Please design the pressure body of a half-inch ball valve for garden tanks, 100,000 a year at low cost. It will never be opened for service.

Measure from the ball's centre, pipe along x, stem up. Inside are a 26 mm polypropylene ball with a 13 to 13.7 mm tapered stem, and two soft seats, 22 mm outside and 16 mm bore, lying 8.8 to 12.2 mm out along the pipe. The ball must turn freely. Each end takes a 16 mm long R1/2 male in a G1/2 port; the 2.8 mm next to its hexagon is unthreaded. One hexagon, 22.5 mm across flats, bears on the end face.

A 13 x 2.5 O-ring seals the stem. The handle's 17.1 mm nose comes down to 16.9 mm; above 17.4 mm it widens to 18.9 mm. Its two wings, 6.9 mm thick, start at 21.5 mm and widen at 25.2 mm. They must stop along the pipe and square to it, under 5 N m. Pressure is 10 bar, cold.

A body that is never opened needs no joint, so I injection mould rigid PVC round the ball and seats. PVC does not bond to polypropylene, and the hot ball shrinks to leave a 26.2 mm chamber.

The barrels are 30 mm, which leaves 4.5 mm over the thread. A 38 mm bulge gives 5.9 mm round the ball. At 10 bar the seat pocket sees (15² + 10.94²) / (15² − 10.94²) = 3.3 MPa.

A shoulder with an 18.5 mm bore backs the outer part of each seat and leaves the inner part open to line pressure. Each port begins with a 3.5 mm recess for the male's unthreaded length. The threads are tapped after moulding.

The O-ring sits in a 17.5 mm bore with a flared lead-in. Behind it the rim rises into a stop between the two wing positions. At 13 mm radius, 5 N m is 385 N, so the stop is about 6 mm thick, with R1.5 roots and a corbel below.

CAD program (FreeCAD, mm):

```python
"""Valve body."""

import FreeCAD as App
import Part
from FreeCAD import Vector
from math import hypot, radians, tan

DRAFT, CORE_DRAFT = 1, 0.6
SLOPE, CORE_SLOPE = tan(radians(DRAFT)), tan(radians(CORE_DRAFT))
G_MAJOR = 20.955
G_DRILL = 19.1
PORT_CORE, PORT_RECESS, PORT_THREAD_L, PORT_L, MOUTH = 19, 3.5, 19, 22, 0.5  # the recess takes the spigot's run-out
BODY_L, BARREL_D, BULGE_D, BARREL_R, BULGE_R = 75, 30, 38, 0.8, 1.2
NECK_D, NECK_TOP, NECK_R, NECK_BORE = 27, 19.8, 1.4, 19.4
GLAND_D, GLAND_FLOOR, GLAND_TOP = 17.5, 13.5, 17.4  # O-ring bore, with a lead-in from there to the rim
STOP_D, STOP_FOOT, STOP_TOP, STOP_ARC, STOP_SKEW, STOP_R = 32, 13, 24.9, 85, 35, 1.5  # stop on the back of the rim
BALL_D = 26
BALL_PLAY = 0.1  # the body is moulded round the hot ball, which shrinks free; the stem's play is in proportion
STEM_D = 13
STEM_TOP = 33
BOSS_H = 2.5
SEAT_D = 22
SEAT_FRONT = 8.8
SEAT_BACK = 12.2
HANDLE_PARTING = 25.2
BAND_STEP = 0.25
WING_T = 7.4
BAND_T = WING_T - 2 * BAND_STEP
SEAT_HEEL = SEAT_D - 2 * (SEAT_BACK - SEAT_FRONT) * SLOPE
CHAMBER_SCALE = 1 + 2 * BALL_PLAY / BALL_D

ORIGIN, Y_AXIS, Z_AXIS = Vector(0, 0, 0), Vector(0, 1, 0), Vector(0, 0, 1)


def profile(points, y=0):
    """A face parallel to the XZ plane, from (x, z) corners."""
    corners = [Vector(x, y, z) for x, z in points]
    return Part.Face(Part.makePolygon(corners + corners[:1]))


def turned(*points, arc=360):
    """A solid of revolution about z, from (radius, z) corners."""
    return profile(points).revolve(ORIGIN, Z_AXIS, arc)


def ball_blank():
    """The ball and its stem, which has draft so that one seamless sleeve can mould it."""
    stem = Part.makeCone(STEM_D / 2 + STEM_TOP * CORE_SLOPE, STEM_D / 2 + BOSS_H * CORE_SLOPE, STEM_TOP - BOSS_H)
    return Part.makeSphere(BALL_D / 2).rotated(ORIGIN, Y_AXIS, -90).fuse(stem)


def stop_flank():
    """The room beside the stop's corbel, whose flank runs askew into the neck at the parting"""
    width, height = STOP_D - NECK_D, STOP_TOP - STOP_FOOT
    section = profile([(0, 0), (width, 0), (width, height), (-height * SLOPE, height)], -NECK_D / 4)
    return (
        section.extrude(Vector(0, NECK_D / 2, 0))
        .rotated(ORIGIN, Z_AXIS, -STOP_SKEW)
        .translated(Vector(NECK_D / 2, 0, STOP_FOOT))
    )


def at_bulge_root(edge):
    """Whether an edge runs round the barrel where the bulge rises from it."""
    return 1 < abs(edge.CenterOfMass.x) < BULGE_D / 2


def at_neck_root(edge):
    """Whether an edge runs round the foot of the neck."""
    return all(
        abs(hypot(p.x, p.y) - NECK_D / 2) < 0.01 and p.z < BULGE_D / 2
        for p in edge.discretize(3)
    )


end = BODY_L / 2
body = Part.makeCylinder(BARREL_D / 2, BODY_L, Vector(0, 0, -end)).rotated(ORIGIN, Y_AXIS, 90)
body = body.makeFillet(BARREL_R, [e for e in body.Edges if isinstance(e.Curve, Part.Circle)])
bulge = Part.makeSphere(BULGE_D / 2).rotated(ORIGIN, Y_AXIS, -90)
body = body.fuse(bulge)
body = body.makeFillet(BULGE_R, [e for e in body.Edges if at_bulge_root(e)])
neck = Part.makeCylinder(NECK_D / 2, NECK_TOP)
body = body.fuse(neck)
body = body.makeFillet(BARREL_R, [e for e in body.Edges if at_neck_root(e)])
body = body.makeFillet(NECK_R, [max(body.Edges, key=lambda e: e.CenterOfMass.z)])

# stop with rounded roots, on a corbel: one wing meets it when open, the other when shut
face, lean = BAND_T / 2 - (HANDLE_PARTING - NECK_TOP) * SLOPE, (STOP_TOP - NECK_TOP) * SLOPE
wing_room = profile(
    [(0, NECK_TOP), (face, NECK_TOP), (face + lean, STOP_TOP), (0, STOP_TOP)], -STOP_D
).extrude(Vector(0, 2 * STOP_D, 0))
root = Vector(face, 0, NECK_TOP)
wing_room = wing_room.makeFillet(STOP_R, [e for e in wing_room.Edges if (e.CenterOfMass - root).Length < 0.01])
wing_stop = turned(
    (0, STOP_FOOT), (NECK_D / 2, STOP_FOOT), (STOP_D / 2, NECK_TOP), (STOP_D / 2 - lean, STOP_TOP), (0, STOP_TOP),
    arc=STOP_ARC,
).cut(stop_flank())
for angle in (0, 90):
    wing_stop = wing_stop.cut(wing_room.rotated(ORIGIN, Z_AXIS, angle))
body = body.fuse(wing_stop).removeSplitter()

# ball chamber and stem guide, as the hot ball leaves them; O-ring bore, lead-in and room for the handle's skirt
chamber = ball_blank()
chamber.scale(CHAMBER_SCALE)
body = body.cut(chamber)
body = body.cut(
    turned((0, GLAND_FLOOR), (GLAND_D / 2, GLAND_FLOOR), (GLAND_D / 2, GLAND_TOP), (NECK_BORE / 2, NECK_TOP),
           (NECK_BORE / 2 + lean, STOP_TOP), (0, STOP_TOP))
)

# each end: seat pocket, shoulder and G1/2 port. The port's bore is wider than the seat's:
# there a step on the mould's core presses the seat on the ball, and later the water does
start, stop, floor = end - PORT_RECESS, end - PORT_THREAD_L, end - PORT_L
port = turned((0, SEAT_FRONT), (SEAT_D / 2, SEAT_FRONT), (SEAT_HEEL / 2, SEAT_BACK),
              *[(PORT_CORE / 2 - (start - x) * CORE_SLOPE, x) for x in (SEAT_BACK, floor)],
              (G_DRILL / 2, floor), (G_DRILL / 2, stop), (G_MAJOR / 2, stop),
              (G_MAJOR / 2, start - MOUTH), (G_MAJOR / 2 + MOUTH, start),
              (G_MAJOR / 2 + MOUTH + PORT_RECESS * CORE_SLOPE, end), (0, end))
for side in (90, -90):
    body = body.cut(port.rotated(ORIGIN, Y_AXIS, side))

result = body
Part.show(result)
```
